We need the shell of a lifting front door, 300 a year, painted and wiped with ethanol. Datum: hinge axis, y back, z up, x from mid-width, mm.
- Housing: 648 wide. Its front passes (y,z) (-253,-400) and leans back 11.5°.
- Seams, 1 wide: level at z -400; at the rear from (-62,-400) to (7,35).
- Hinge levers: inner faces x ±270, tapped M5 at (-28,-26), (-58,-26). Gas springs load each with up to 3.7 N m. The door must be settable by 1 each way.
- Hinge lugs: 5 thick, inner faces x ±261, rounded 9 about the axis. The hinge pins' heads reach x ±282.5.
- Switch keys: outer faces x ±285, 4.2 screws at (-216.5,-305), (-206.4,-287.7).
- Buffers, 3 high, land on a floor at z -400, x ±230, y -215.
- Window: 3 thick, 594 x 341, its foot 22 up the front from the level seam, with a notch 44 high and up to 314 wide at its foot for the screen recess; bonded flush.
- Side panels: bonded on.
- A screen recess, 272 wide inside, continues up into the door. Inside it the seam climbs from (-236,-400) to (-201,-371), runs back to (-186,-371) and turns up.
- Fingers lift it at the lower side edges.

This is a large, curved, painted shell, and 300 a year don't pay for a hardened mould of its size. So it is cast polyurethane with 6 mm walls. Slides in the casting mould form the top, the panel ledges and the holes in the ribs.

Inside, 14 mm ribs lie against the levers. Their holes are 7 for M5 screws, which gives 1 mm of setting each way. Friction then has to hold the door: 3,700 / 30 = 123 N at each screw. Tightened to 2 N m, a screw clamps with roughly 2,000 N, so this holds on large washers at first; creep in the plastic is to be tested.

Two more ribs carry the switch keys, and two sills, 3 above the floor, hold the buffers.

The window lies in a pocket 3 deep with 0.5 of play, on a bonding ledge about 20 wide. The upper walls of the screen recess are cast on, 5 thick. A notch in each lower side edge takes the fingers. A fingertip is up to about 20 wide, so a notch 11 long and 12 high would be 9 too short for it. This one is 30 long, with its top 22 above the middle of the seam, and leaves the fingertip 5 on each side. The side panel lies over it, so the panel's designer is asked for the same notch: y -182.5 to -152.5, up to z -378, with corners of radius 4.

The part in CadQuery (millimetres):

```python
"""Door. The origin is the housing's: z from the ground, with the hinge axis at y 17, z 685."""

from math import cos, radians, sin, tan
import cadquery as cq

HALF, FLAT_HALF, REAR, WALL, SEAM, GAP = 324, 304, 270, 6, 285, 1
FRONT_Y, FRONT_LEAN, SIDE_Y, SIDE_LEAN = -236, 11.5, -178, 9.5
CROWN = [(699, 32), (40, 683, 1500), (REAR, 641, 28)]
SHOULDER = [(659, 22), (40, 650, 1500), (REAR, 622, 28)]
BEVEL = [(0, FLAT_HALF), (0.45, 316), (1, HALF)]  # share of the way back, half width
PANEL_IN = 313
PANEL_FOOT = 64
LEDGE = 20
NOTCH_Y = -150.5
DOOR_ZONE = [(-320, SEAM), (-45, SEAM, 22), (24, 720), (-320, 720)]
HOOD_ZONE = [(-320, SEAM), (-219, SEAM, 8), (-184, 314, 8), (-169, 314), (-169, 380), (-320, 380)]
RECESS, RECESS_HALF, RECESS_R = [(-320, 143), (-256, 143, 14), (-131, 268, 14), (-166, 318, 14), (-320, 362)], 136, 12
PANE, PANE_T = [(297, 363, 8), (297, 22, 8), (157, 22, 8), (149, 66, 26)], 3  # right half, on the leaning front
SIGHT = [(276, 344, 2), (276, 45, 2), (173, 45, 2), (134, 87, 2)]
FRONT = cq.Plane((0, FRONT_Y, SEAM), (1, 0, 0), (0, -cos(radians(FRONT_LEAN)), sin(radians(FRONT_LEAN))))
INNER = 298
HINGE = (17, 685)
LEVER_X = 270
LUG_X = 261
LEVER_BOLTS = [(-28, -26), (-58, -26)]
LOCK_MOUTH = (-166, 372)
LOCK_W = 28
KEY_T = 2
BUFFER = (230, -198)
SILL_Z = 288
LOCK_X = INNER - LOCK_W / 2
Z = cq.Vector(0, 0, 1)
LOCK = cq.Plane((0, *LOCK_MOUTH), (0, LOCK_MOUTH[1] - HINGE[1], HINGE[0] - LOCK_MOUTH[0]), (1, 0, 0))  # its x is the way in which the door draws the keys out
KEY_HOLES = [(33, -10), (33, 10)]


def outline(corners, offset=0, plane="YZ", inset=0):
    """A closed wire from corners (u, v) or (u, v, radius), drawn in by inset."""
    if sum(a[0] * b[1] - a[1] * b[0] for a, b in zip(corners, corners[1:] + corners[:1])) < 0:
        corners = corners[::-1]
    given = [cq.Vector(c[0], c[1], 0) for c in corners]
    wire = cq.Workplane(plane).workplane(offset=offset)
    for k, (p, c) in enumerate(zip(given, corners)):
        a, b = (p - given[k - 1]).normalized(), (given[(k + 1) % len(given)] - p).normalized()
        p = p + Z.cross(a + b) * (inset / (1 + a.dot(b)))
        r = c[2] - inset * (1 if a.cross(b).z > 0 else -1) if c[2:] else 0
        half = a.getAngle(b) / 2
        start = p - a * (r * tan(half)) if r > 0 else p
        wire = wire.lineTo(start.x, start.y) if k else wire.moveTo(start.x, start.y)
        if r > 0:
            middle = p + (b - a).normalized() * (r / cos(half) - r)
            end = p + b * (r * tan(half))
            wire = wire.threePointArc((middle.x, middle.y), (end.x, end.y))
    return wire.close()


def both_sides(half):
    return half + [(-c[0], *c[1:]) for c in half[::-1]]


def prism(corners, start, end, plane="YZ", inset=0):
    return outline(corners, start, plane, inset).extrude(end - start)


def loft(outlines):
    return cq.Workplane(obj=cq.Solid.makeLoft([o.val() for o in outlines]))


def front_y(z, share=0):
    """The front (share 0), the edge of the side covers (1), or between them."""
    return (1 - share) * (FRONT_Y + (z - SEAM) * tan(radians(FRONT_LEAN))) + share * (SIDE_Y + (z - SEAM) * tan(radians(SIDE_LEAN)))


def flank(share, foot=PANEL_FOOT):
    top = [tuple(a + share * (b - a) for a, b in zip(c, s)) for c, s in zip(CROWN, SHOULDER)]
    return [(front_y(foot, share), foot), (front_y(top[0][0], share), *top[0]), *top[1:], (REAR, foot, 36)]


def upper_shell():
    """The right half of the white skin of door and top cover, with a ledge for the blue panels."""
    panel = flank(1, 0)[:-2] + [(REAR + 20, SHOULDER[2][1] - 2), (REAR + 20, 0)]
    return (
        prism(flank(0), 0, FLAT_HALF)
        .union(loft([outline(flank(share), half) for share, half in BEVEL]))
        .cut(prism(panel, PANEL_IN, HALF + 1, inset=-0.4))
        .cut(prism(flank(0), 0, INNER + 3, inset=WALL))
        .cut(loft([outline(flank(share), x, inset=WALL) for x, share in ((INNER + 3, 0), (PANEL_IN - 5, 0.25))]))
    )


def recess_room(wall=0):
    return (
        prism(RECESS, -RECESS_HALF - wall, RECESS_HALF + wall, inset=-wall)
        .faces("<X or >X")
        .edges("not <Y")
        .fillet(RECESS_R + wall)
    )


hood = (
    recess_room(5)
    .intersect(prism(HOOD_ZONE, -HALF, HALF, inset=GAP / 2))
    .cut(cq.Workplane(FRONT).workplane(offset=-1).rect(1000, 2000).extrude(500))
)

# carry the hinge levers, in holes wide enough to set the seams, and the switch keys
ribs = (
    cq.Workplane("YZ", origin=(LEVER_X - 14, *HINGE))
    .moveTo(-69, -37)
    .rect(52, 47, centered=False)
    .extrude(14)
    .union(
        cq.Workplane("YZ", origin=(LOCK_X + KEY_T / 2, *LOCK_MOUTH))
        .moveTo(-60, -2)
        .rect(45, 36, centered=False)
        .extrude(INNER - 2 - LOCK_X - KEY_T / 2)
    )
    .intersect(prism(flank(0), 0, HALF, inset=2))
    .cut(cq.Workplane("YZ", origin=(0, *HINGE)).pushPoints(LEVER_BOLTS).circle(7 / 2).extrude(HALF))
    .cut(cq.Workplane(LOCK).pushPoints(KEY_HOLES).circle(3.4 / 2).extrude(HALF))
)

sill_y = front_y(SILL_Z) + 4
sill = cq.Workplane(origin=(BUFFER[0] - 15, sill_y, SILL_Z)).box(30, BUFFER[1] + 6 - sill_y, 8, centered=False)
hinge_notch = cq.Workplane("YZ", origin=(LUG_X - 7, *HINGE)).rect(23, 40).extrude(LEVER_X + 15 - (LUG_X - 7))
# takes a fingertip up to 20 wide; the box's lower half lies below the seam
finger_notch = cq.Workplane(origin=(0, NOTCH_Y, SEAM)).box(2 * (HALF + 1), 30, 44).edges("|X").fillet(4)

door = (
    upper_shell()
    .intersect(prism(DOOR_ZONE, -HALF - 1, HALF + 1, inset=GAP / 2))
    .cut(prism(flank(1), INNER + 4, HALF, inset=LEDGE))
    .union(sill)
    .union(ribs)
    .cut(hinge_notch)
    .mirror("YZ", union=True)
    .union(hood)
    .cut(recess_room())
    .cut(prism(both_sides(PANE), -PANE_T, 1, FRONT, inset=-0.5))
    .cut(prism(both_sides(SIGHT), -WALL - 1, 1, FRONT))
    .cut(finger_notch)
)

result = door
```
